The right foot of a walking toy is open on its inner side, so that joints and springs can be fitted. This piece closes it afterwards.

Datum: ankle axis, forward and up; depth is measured outward from the robot's middle.

- The foot's rim lies at depth 7.6. The opening runs from heel (−40, −15.5) over (−33.5, −1.2), (14, −2.6), (14.8, −0.1), (37, −3.2) and (54.4, −10.6) to the toe at (58.5, −22), then down beside the sole to 39 below the ankle. There the cover lies in a recess of the sole, also at depth 7.6, whose ends slope from (58, −22) to (53.6, −39) at the toe and from (−39.4, −15.6) to (−35.6, −39) at the heel.
- The shin's round end, 19.4 mm across, turns in the ankle and comes in to depth 7.
- Screw lugs in the foot end at depth 9.9, at (50.4, −16) and (−28.5, −8.6).
- The left foot passes close by: stay 3 mm from the robot's middle.
- It takes kicks and scuffs, and must come off for repair.

Quantity: 150,000 a year.

Since the opening is flat, the cover can be a flat plate 1.6 mm thick, from depth 6 to 7.6, moulded in ABS for the kicks. It follows the foot's outline and runs down beside the sole to just above its underside.

The top edge passes just below the ankle's axis, so the shin's end turns in a notch, a little less than half of a 20.2 mm circle, with 0.4 mm of room. A shallow groove, 0.6 mm wide and 0.3 mm deep, follows the notch as surface detail.

Two sleeves stand on the back and reach the foot's lugs at depth 9.9. The screw heads sink into them, so nothing catches the other foot, and two screws free the cover for repair.

The lower part swells inward to depth 4.2, which leaves 8.4 mm between the two covers; the soles come closer at the heel, to 6.8 mm. The swelling is hollowed to a wall of 1.6 to 2 mm to avoid sink marks, and the hollow's ends slope with the cover's ends, 1.6 mm inside them. Square ends would have to clear the cover's shorter lower edge; at the crest they would leave it solid, 3.4 mm thick, over a length of 4.7 mm at the toe and 3.5 mm at the heel, and it would sink there. All features draw sideways, so the mould opens without slides.

CAD program (build123d, mm):

```python
"""Right foot cover. x is forward and z up from the ankle's axis. The left cover is drawn, with depth along +y, and mirrored, so here depth runs along -y."""

import math
from functools import cache
from build123d import *

WALL = 1.6
DRAFT = math.tan(math.radians(0.7))
SEAM_W, SEAM_DEPTH = 0.6, 0.3  # moulded seam lines
LEFT, RIGHT = SIDES = 1, -1
SCREW_D = 2.2
SCREW_L = 6.5
PILOT, CLEARANCE, WELL, BOSS, CUP = 1.6, 2.4, 4.6, 4.6, 7.2
GRIP, SPIGOT = 1.5, 0.8


def spot(axis, p, h):
    """The point p of the plane across an axis, at h along it."""
    return Vector({"x": (h, p[0], p[1]), "y": (p[0], h, p[1]), "z": (p[0], p[1], h)}[axis])


def polar(r, angle, about=(0, 0)):
    return about[0] + r * math.cos(math.radians(angle)), about[1] + r * math.sin(math.radians(angle))


def rect(a0, a1, b0, b1, r=0):
    return [(a0, b0, r), (a1, b0, r), (a1, b1, r), (a0, b1, r)]


def inset(outline, by):
    """The outline of corners (a, b, radius) moved inward; by may give each side its own amount."""
    count, corners = len(outline), [Vector(p[0], p[1]) for p in outline]
    by = by if isinstance(by, list) else [by] * count
    hand = math.copysign(1, sum(corners[k - 1].cross(corners[k]).Z for k in range(count)))
    inward = [Vector(0, 0, hand).cross(corners[(k + 1) % count] - corners[k]).normalized() for k in range(count)]
    moved = []
    for k, p in enumerate(outline):
        m, n, d, e = inward[k - 1], inward[k], by[k - 1], by[k]
        turn, r = m.cross(n).Z, p[2] if len(p) > 2 else 0
        moved.append((p[0] + (d * n.Y - e * m.Y) / turn, p[1] + (e * m.X - d * n.X) / turn, r and max(r - math.copysign(1, turn * hand) * (d + e) / 2, 0.2)))
    return moved


def rim(axis, outline, h):
    """The outline as a wire at h, its corners rounded."""
    corners, ends, edges = [spot(axis, p, h) for p in outline], [], []
    for k, (p, c) in enumerate(zip(outline, corners)):
        a, b = (corners[k - 1] - c).normalized(), (corners[(k + 1) % len(corners)] - c).normalized()
        half, r = math.radians(a.get_angle(b)) / 2, p[2] if len(p) > 2 else 0
        ends.append((c + a * (r / math.tan(half)), c + (a + b).normalized() * (r / math.sin(half) - r), c + b * (r / math.tan(half)), r))
    for k, (start, middle, end, r) in enumerate(ends):
        edges += ([Edge.make_three_point_arc(start, middle, end)] if r else []) + [Edge.make_line(end, ends[(k + 1) % len(ends)][0])]
    return Wire(edges)


def prism(axis, outline, *levels):
    """The outline lofted through levels (h, inset)."""
    return Solid.make_loft([rim(axis, inset(outline, by), h) for h, by in levels], ruled=True)


def slab(axis, outline, root, tip, by=0.0):
    """A rib, pad or pocket that has the outline at its root and narrows by the draft to its tip."""
    return prism(axis, outline, (root, by), (tip, by + DRAFT * abs(tip - root)))


def plate(axis, outline, h0, h1):
    return Solid.extrude(Face(rim(axis, outline, h0)), spot(axis, (0, 0), h1 - h0))


def turned(axis, p, *steps):
    """A round feature through steps (h, diameter)."""
    points = [(steps[0][0], 0), *[s for s in steps if s[1]], (steps[-1][0], 0)]
    return Solid.revolve(Face(Wire.make_polygon([spot(axis, polar(d / 2, 50, p), h) for h, d in points])), 360, Axis(spot(axis, p, 0), spot(axis, (0, 0), 1)))


def post(axis, p, root, tip, d):
    """A drafted boss or core pin, d across at its tip."""
    return turned(axis, p, (root, d + 2 * DRAFT * abs(tip - root)), (tip, d))


def rod(axis, p, h0, h1, d):
    return turned(axis, p, (h0, d), (h1, d))


def cut(*tools):
    add(list(tools), mode=Mode.SUBTRACT)


class Screw:
    """A tapping screw along an axis: its head bears at seat, its shank points way, and it clamps grip of the near piece."""

    def __init__(self, axis, p, seat, way, grip=GRIP):
        self.axis, self.p, self.seat, self.way, self.joint = axis, p, seat, way, seat + way * grip

    def place(self, side=LEFT):
        flip = lambda v: Vector(v.X, side * v.Y, v.Z)
        return Plane(flip(spot(self.axis, self.p, self.seat)), z_dir=flip(spot(self.axis, (0, 0), -self.way))).location

    def cup(self, root):
        return post(self.axis, self.p, root, self.joint + self.way * SPIGOT, CUP)

    def well(self, mouth):
        """The head's well, the clearance hole, and the socket that centres the boss."""
        wide, past = WELL + 2 * DRAFT * abs(self.seat - mouth), self.joint + self.way * (SPIGOT + 0.1)
        return turned(self.axis, self.p, (mouth, wide), (self.seat, WELL), (self.seat, CLEARANCE), (self.joint, CLEARANCE), (self.joint, BOSS + 0.15), (past, BOSS + 0.5))

    def hole(self):
        return rod(self.axis, self.p, self.seat - self.way * 0.5, self.joint + self.way * 0.5, CLEARANCE)

    def boss(self, root):
        return post(self.axis, self.p, root, self.joint, BOSS)

    def pilot(self, before=0.0):
        end, wide = self.seat + self.way * (SCREW_L + 0.7), PILOT + 2 * DRAFT * SCREW_L
        return turned(self.axis, self.p, (self.joint - self.way * (before + 0.01), SCREW_D), *[(self.joint, SCREW_D)] * bool(before), (self.joint + self.way * 0.3, wide), (end, PILOT))


ANKLE_RING = 19.4
SOLE_UNDER = -39
FOOT_IN = 6
FOOT_SEAM = 7.6
HEEL_TOP = -15.6
TOE = 58.5
TOE_TOP = -22
INSTEP = [(14, -2.6), (14.8, -0.1), (37, -3.2, 70), (54.4, -10.6, 1.5), (60.8, -27), (-46, -27), (-33.5, -1.2, 7)]
COVER_SKIRT = [(57.8, TOE_TOP + 0.1), (53.4, SOLE_UNDER + 0.1), (-35.4, SOLE_UNDER + 0.1), (-39.2, HEEL_TOP + 0.1)]
COVER_SCREWS = [Screw("y", p, 8.4, 1) for p in ((50.4, -16), (-28.5, -8.6))]
ANKLE_ARC = 24.4


@cache
def make_foot_cover_left():
    side = INSTEP[:4] + [(TOE, TOE_TOP + 0.1), *COVER_SKIRT, (-40.4, HEEL_TOP + 0.1), INSTEP[-1]]
    flare = lambda by: plate("x", [(FOOT_IN + 0.1 + by, -19 - by), (4.2 + by, -26), (FOOT_IN + 0.1 + by, SOLE_UNDER + 0.4 + by), (FOOT_SEAM - 0.5 + by, SOLE_UNDER + 0.4 + by), (FOOT_SEAM - 0.5 + by, -19 - by)], -45, 62)
    hollow = inset(COVER_SKIRT, [WALL, WALL, WALL, -2])  # its ends slope with the cover's; above and below, the flare bounds it
    with BuildPart() as cover:
        add(plate("y", side, FOOT_IN, FOOT_SEAM))
        add(flare(0) & slab("y", side, FOOT_SEAM, 3, 0.05))
        add([post("y", screw.p, FOOT_IN + 1, screw.joint, CUP - 0.8) for screw in COVER_SCREWS])
        cut(flare(WALL) & slab("y", hollow, 9, 3), rod("y", (0, 0), 5, 9, ANKLE_RING + 0.8), *[post("y", screw.p, 4, screw.seat, WELL) + screw.hole() for screw in COVER_SCREWS])
        cut(rod("y", (0, 0), 5, FOOT_IN + SEAM_DEPTH, ANKLE_ARC + SEAM_W) - rod("y", (0, 0), 4, 7, ANKLE_ARC - SEAM_W))
    return cover.part


left = make_foot_cover_left()

with BuildPart() as right:
    add(left)
    mirror(about=Plane.XZ, mode=Mode.REPLACE)

result = right.part
```
